- One of two lower arms of a scissor jack; the same piece must serve left and right. 400,000 a year.
- Datum: its base pivot, an 11.3 mm rivet. The other arm's pivot is 35 mm away, and the two must turn equally and oppositely, from 4.5° to 53° above level.
- The base's walls are 58.7 mm apart inside.
- Knee pin 188 mm away: 21.8 mm thick, stepped to 16 mm for the wall at its far end.
- At the knee, the upper arm sits between this arm's walls. It is 36 mm wide, with ears of 15 mm radius round the pin.
- Closed, a saddle 44.9 mm wide comes down between the hubs. A 3 mm plate that doubles the hub's edge will be welded inside each wall.
- Load: 12 kN of compression, plus a sideways push from the raised van.
- Damp storage.

The two ends set different widths, so the arm is a tapered channel: 58.1 mm over the walls at the base and 41.9 mm at the knee, with 0.3 mm a side to its neighbours at both. Each wall runs in at 3° between two kinks.

It's 2.66 mm S355 from a progressive die, electrocoated. The die also cuts the gearing: coarse teeth on a 17.5 mm pitch radius, three on one wall and two on the other, half a pitch apart. Turned round, the arm meshes with its own copy, so one die is enough.

The web stops 22 mm short of the knee. Its inner face is only 14.3 mm from the pivot line, and the upper arm's 15 mm ears would strike it. There the two walls, 21 mm high, carry everything: 12,000 / (2 x 21 x 2.66) = 107 MPa.

Lips flared at 60° stiffen the free edges in between. Two 36 x 18 mm slots take 24 g out of the web. The knee holes are 22 and 16.2 mm, 0.2 mm over the pin.

The model, in CadQuery:

```python
"""Lower arm."""

from math import acos, cos, degrees, hypot, radians, sin, sqrt, tan
import cadquery as cq

THICK = 2.66  # 12 gauge, for every pressing but the gear plates
PLAY, PIN_PLAY = 0.3, 0.2  # between walls that turn on each other, and off every pivot pin
ARM = 188
PIVOT_X = 17.5
UPPER_W, DEPTH, ARM_BEND, TAPER, KINK = 36, 17, 2.2, 3, 17
EAR_R, NECK, CORNER_R, WEB_END = 15, 10.5, 1.3, 22
LIP, LIP_ANGLE, LIP_END, LIP_R = 3, 60, 29, 2.5
SLOTS_X, SLOT_L, SLOT_W = (51, 94), 36, 18  # in the lower web
HUB_R, TIP_R, TIP_ROUND = 13.3, 21.2, 0.7  # stub teeth, eight to the circle
TOOTH_PITCH, TOOTH_T, PRESSURE, MID_TOOTH = 45, 6.5, 30, 28  # backlash remains when the load takes up the pins' play
RIVET_HOLE = 11.5
KNEE_HOLE = 22
JOURNAL_D = 16
WALL_Z = ARM_BEND + THICK - DEPTH
LIP_Z = NECK + THICK / 2
KNEE_W = UPPER_W + 2 * (PLAY + THICK)
HUB_W = KNEE_W + 2 * (ARM - 2 * KINK) * tan(radians(TAPER))
JOURNAL_HOLE = JOURNAL_D + PIN_PLAY


def polar(r, angle):
    return r * cos(radians(angle)), r * sin(radians(angle))


def tooth(angle, width):
    """One involute tooth at the given angle; it keeps its thickness below the base circle."""
    base_r = PIVOT_X * cos(radians(PRESSURE))

    def involute(r):
        roll = acos(min(1, base_r / r))
        return tan(roll) - roll

    def flank(side):
        return [
            polar(r, angle + side * degrees(TOOTH_T / 2 / PIVOT_X + involute(PIVOT_X) - involute(r)) * max(1, base_r / r))
            for r in (HUB_R - PLAY, PIVOT_X, TIP_R)
        ]

    root, pitch, tip = flank(-1)
    far_root, far_pitch, far_tip = flank(1)
    return (
        cq.Workplane("XZ")
        .moveTo(*root)
        .threePointArc(pitch, tip)
        .lineTo(*far_tip)
        .threePointArc(far_pitch, far_root)
        .close()
        .extrude(width)
    )


def arm_wall(teeth, knee_hole, width):
    """The flat part of an arm's wall, from its toothed hub to the ear at the knee."""
    web_end = ARM - WEB_END
    neck_x = sqrt(HUB_R**2 - NECK**2)  # where the hub's circle meets the neck
    wall = (
        cq.Workplane("XZ")
        .moveTo(neck_x, NECK)
        .threePointArc((-HUB_R, 0), (-neck_x, -NECK))
        .lineTo(WEB_END, -NECK)
        .lineTo(WEB_END, WALL_Z)
        .lineTo(web_end, WALL_Z)
        .lineTo(web_end, -NECK)
        .lineTo(ARM, -HUB_R)
        .lineTo(ARM, HUB_R)
        .lineTo(web_end, NECK)
        .close()
        .extrude(width)
    )
    ear = (
        cq.Workplane("XZ", origin=(ARM, 0, 0))
        .moveTo(*polar(EAR_R, -135))
        .threePointArc((EAR_R, 0), polar(EAR_R, 135))
        .close()
        .extrude(width)
    )
    wall = wall.union(ear)
    for i in range(teeth):
        wall = wall.union(tooth(180 - MID_TOOTH + (i - (teeth - 1) / 2) * TOOTH_PITCH, width))

    def on_tip(edge):
        center = edge.Center()
        return center.x < 0 and hypot(center.x, center.z) > PIVOT_X

    def on_fold(edge):
        return abs(edge.Center().z - WALL_Z) < PLAY

    wall = wall.edges("|Y").filter(lambda edge: not on_tip(edge) and not on_fold(edge)).fillet(CORNER_R)
    wall = wall.edges("|Y").filter(on_tip).fillet(TIP_ROUND)
    holes = (
        cq.Workplane("XZ")
        .circle(RIVET_HOLE / 2)
        .moveTo(ARM, 0)
        .circle(knee_hole / 2)
        .extrude(width)
    )
    return wall.cut(holes)


def arm_walls():
    """The back wall has three teeth and the front one two, so that an arm meshes with its own copy."""
    return arm_wall(3, JOURNAL_HOLE, -HUB_W), arm_wall(2, KNEE_HOLE, HUB_W)


def outline(inset, *places):
    half = [
        (x, HUB_W / 2 - inset + (KNEE_W - HUB_W) / 2 * min(max((x - KINK) / (ARM - 2 * KINK), 0), 1))
        for x in places
    ]
    return [(x, -y) for x, y in half] + half[::-1]


def channel():
    """An arm, web down."""
    outer, inner = [
        cq.Workplane("XY", origin=(0, 0, -TIP_R))
        .polyline(outline(inset, -TIP_R, KINK, ARM - KINK, ARM + TIP_R))
        .close()
        .extrude(2 * TIP_R)
        for inset in (0, THICK)
    ]
    plan = outer.cut(inner)
    back, front = arm_walls()

    web = (
        cq.Workplane("XY", origin=(0, 0, -DEPTH))
        .polyline(outline(0, WEB_END, ARM - WEB_END))
        .close()
        .extrude(DEPTH - NECK)
    )
    web = web.faces("<Z").edges("not |Y").fillet(ARM_BEND + THICK)
    web = web.faces(">Z or |X").shell(-THICK)
    slots = (
        cq.Workplane("XY", origin=(0, 0, -DEPTH))
        .pushPoints([(x, 0) for x in SLOTS_X])
        .slot2D(SLOT_L, SLOT_W)
        .extrude(THICK)
    )
    return back.intersect(plan).union(front.intersect(plan)).union(web.cut(slots))


def on_bend(r, angle):
    x, y = polar(r, angle)
    return x + ARM_BEND + THICK / 2, y + LIP_Z


across_wall = cq.Plane(
    origin=(ARM / 2, (HUB_W + KNEE_W) / 4 - THICK / 2, 0),
    xDir=(*polar(1, 90 - TAPER), 0),
    normal=(*polar(1, -TAPER), 0),
)
# flared edges stiffen the walls
lip = (
    cq.Workplane(across_wall)
    .workplane(offset=LIP_END - ARM / 2)
    .moveTo(-THICK / 2, 0)
    .lineTo(-THICK / 2, LIP_Z)
    .threePointArc(on_bend(ARM_BEND + THICK, 180 - LIP_ANGLE / 2), on_bend(ARM_BEND + THICK, 180 - LIP_ANGLE))
    .polarLine(LIP, 90 - LIP_ANGLE)
    .polarLine(THICK, -LIP_ANGLE)
    .polarLine(LIP, 270 - LIP_ANGLE)
    .threePointArc(on_bend(ARM_BEND, 180 - LIP_ANGLE / 2), (THICK / 2, LIP_Z))
    .lineTo(THICK / 2, 0)
    .close()
    .extrude(ARM - 2 * LIP_END)
)
lip = (
    lip.edges()
    .filter(lambda edge: abs(edge.Length() - THICK) < 0.01 and edge.Center().z > LIP_Z)
    .fillet(LIP_R)
)

result = channel().union(lip).union(lip.mirror("XZ"))
```
